Between two upright walls 814 mm apart, a carrier is needed for the hydraulic valves and the oil cooler of a tracked vehicle. Distances run forward from the rear wall bolts and sideways from the middle. M10 wall bolts sit at 0 and 310 mm, 32 mm above the carrying surface. A welded valve stand, 66 kg with its valves, stands from 20 to 445 mm, centred 115 mm left. Four M10 cooler mounts sit at 415 and 490 mm, 366 mm each side, for 22 kg. M8 hose clamps sit at 500 mm, 114.5 mm each side; M8 tee blocks at 317 mm (10 left) and 347 mm (220 left). Two hoses with 22 mm nuts drop through at 235 mm, 10 and 220 mm left. Allow for 3 g jolts and oil drips. Twenty a year.

Everything stands on one level and the walls are already there, so one folded sheet does the work: 5 mm S235, laser-cut with all its holes and bent up at both sides. It is 570 mm long and 810 mm across, and its flanges take the four bolts. The fold can come out 1 mm wide and the welded walls can stand 2 mm close, so a tray of the full 814 mm could be 3 mm too wide and jam. With 4 mm of play it still drops in. Slotted shims between flange and wall at each bolt, about 2 mm a side, fill the play before the bolts are tightened. The flanges rise 52 mm above the floor, which leaves 20 mm above the bolt centres.

The valve stand governs the thickness. At 3 g it weighs 1.94 kN. Taken as one point load on a simply supported floor, it gives 364 N m on a section modulus of 2,340 mm³, less a clamp hole, or 156 MPa. The real load is spread over the stand's feet, so this is on the safe side.

The hose holes are 30 mm, so a 22 mm nut passes and a split grommet goes in afterwards. The mounts and clamps get plain holes for studs or bolts with nuts, because 5 mm is thin for a thread.

The part in build123d (millimetres):

```python
"""Tray. X runs forward, Y left and Z up, from the vehicle's origin: the rear wall bolts are at X 450, the carrying surface is at Z 575."""

import math
from build123d import *

SIDES = (-1, 1)  # right, left
CUT = Mode.SUBTRACT
CLEAR = {3: 3.2, 4: 4.5, 5: 5.5, 6: 6.6, 8: 9, 10: 11, 12: 13.5, 16: 17.5, 20: 22}
TUB_Y = 415
TUB_T = 8
TUB_IN = TUB_Y - TUB_T
BODY_ORIGIN = (370, 0, 695)
BODY_PITCH = 5
TRAY_X, TRAY_Z, TRAY_T, TRAY_FLANGE, TRAY_BOLT_X, TRAY_BOLT_Z = (400, 970), 575, 5, 52, (450, 760), 607
TRAY_PLAY = 2  # to each wall, filled by shims at the bolts
COOLER_MOUNTS = [(x, s * 366) for x in (865, 940) for s in SIDES]
CLAMP_X = 950
CLAMP_LANES = (100, 129)
BANK_Y = (30, 200)
SECTIONS = [(230 + 47 * k, 250) for k in range(4)] + [(428 + 47 * k, 290) for k in range(2)]  # CETOP 3 valves: u, w of the spool
LIFT_SECTION = 2
TILT_SECTION = 3
TEE_SIZE = (30, 50, 55)
TEE_BOLT_X = 30
TEE_STAGGER = 30
FITTING_REACH = 20
HOSE_HOLE = 30
HOSE_Y = (BANK_Y[0] - FITTING_REACH, BANK_Y[1] + FITTING_REACH)
BODY = Pos(BODY_ORIGIN) * Rot(0, BODY_PITCH, 0)


def tan(angle):
    return math.tan(math.radians(angle))


def point(frame, x=0, y=0, z=0):
    return (frame * Pos(x, y, z)).position


def side_view(u, w):
    spot = point(BODY, u, 0, w)
    return spot.X, spot.Z


def polygon(*corners):
    """A sketch through corners (x, y), or (x, y, radius) where they are rounded."""
    flat = [c[:2] for c in corners]
    if sum(a[0] * b[1] - a[1] * b[0] for a, b in zip(flat, flat[1:] + flat[:1])) < 0:
        flat.reverse()
    with BuildSketch() as shape:
        Polygon(*flat, align=None)
        for radius in sorted({c[2] for c in corners if len(c) > 2}):
            fillet([v for v in shape.vertices() if any(c[2:] == (radius,) and math.dist(c[:2], (v.X, v.Y)) < 1e-4 for c in corners)], radius)
    return shape.sketch


def folded(line, thickness, radius):
    """Section of bent sheet: the metal lies left of the line, and each bend has that inner radius."""
    spots = [Vector(p) for p in line]
    runs = [(b - a).normalized() for a, b in zip(spots, spots[1:])]
    near, far = [], []
    for spot, before, after in zip(spots, runs[:1] + runs, runs + runs[-1:]):
        other = spot + Vector(0, 0, 1).cross(before + after) * (thickness / (1 + before.dot(after)))
        turn = before.cross(after).Z
        radii = ((), ()) if abs(turn) < 1e-9 else ((radius + thickness,), (radius,))[:: 1 if turn > 0 else -1]
        near.append((spot.X, spot.Y, *radii[0]))
        far.append((other.X, other.Y, *radii[1]))
    return polygon(*near, *far[::-1])


def drum(axis, centre, diameter, span, mode=Mode.ADD):
    """A cylinder along an axis; centre gives the two other coordinates."""
    k = "xyz".index(axis)
    base = Plane((*centre[:k], min(span), *centre[k:]), z_dir=[float(i == k) for i in range(3)])
    add(Solid.make_cylinder(diameter / 2, abs(span[1] - span[0]), base), mode=mode)


def bores(axis, centres, diameter, span):
    for centre in centres:
        drum(axis, centre, diameter, span, CUT)


def centred(size, middle=0):
    return middle - size / 2, middle + size / 2


def hose_x(section, z):
    """Where the hoses that hang from a valve section pass the height z."""
    x, level = side_view(SECTIONS[section][0], 0)
    return x + (z - level) * tan(BODY_PITCH)


TRAY_HOLES = [(hose_x(LIFT_SECTION, TRAY_Z), y) for y in HOSE_Y]
TEE_SPOTS = [(hose_x(TILT_SECTION, TRAY_Z + TEE_SIZE[2]) + ahead, y) for y, ahead in zip(HOSE_Y, (0, TEE_STAGGER))]
CLAMPS = [(CLAMP_X, s * sum(CLAMP_LANES) / 2) for s in SIDES]

low, top, half = TRAY_Z - TRAY_T, TRAY_Z + TRAY_FLANGE, TUB_IN - TRAY_PLAY
with BuildPart() as tray:
    with BuildSketch(Plane.YZ.offset(TRAY_X[0])):
        add(folded([(-half, top), (-half, low), (half, low), (half, top)], TRAY_T, 6))
    extrude(amount=TRAY_X[1] - TRAY_X[0])
    bores("y", [(x, TRAY_BOLT_Z) for x in TRAY_BOLT_X], CLEAR[10], centred(2 * TUB_Y))
    bores("z", COOLER_MOUNTS, CLEAR[10], (low, TRAY_Z))
    bores("z", CLAMPS + [(x + TEE_BOLT_X, y) for x, y in TEE_SPOTS], CLEAR[8], (low, TRAY_Z))
    bores("z", TRAY_HOLES, HOSE_HOLE, (low, TRAY_Z))

result = tray.part
```
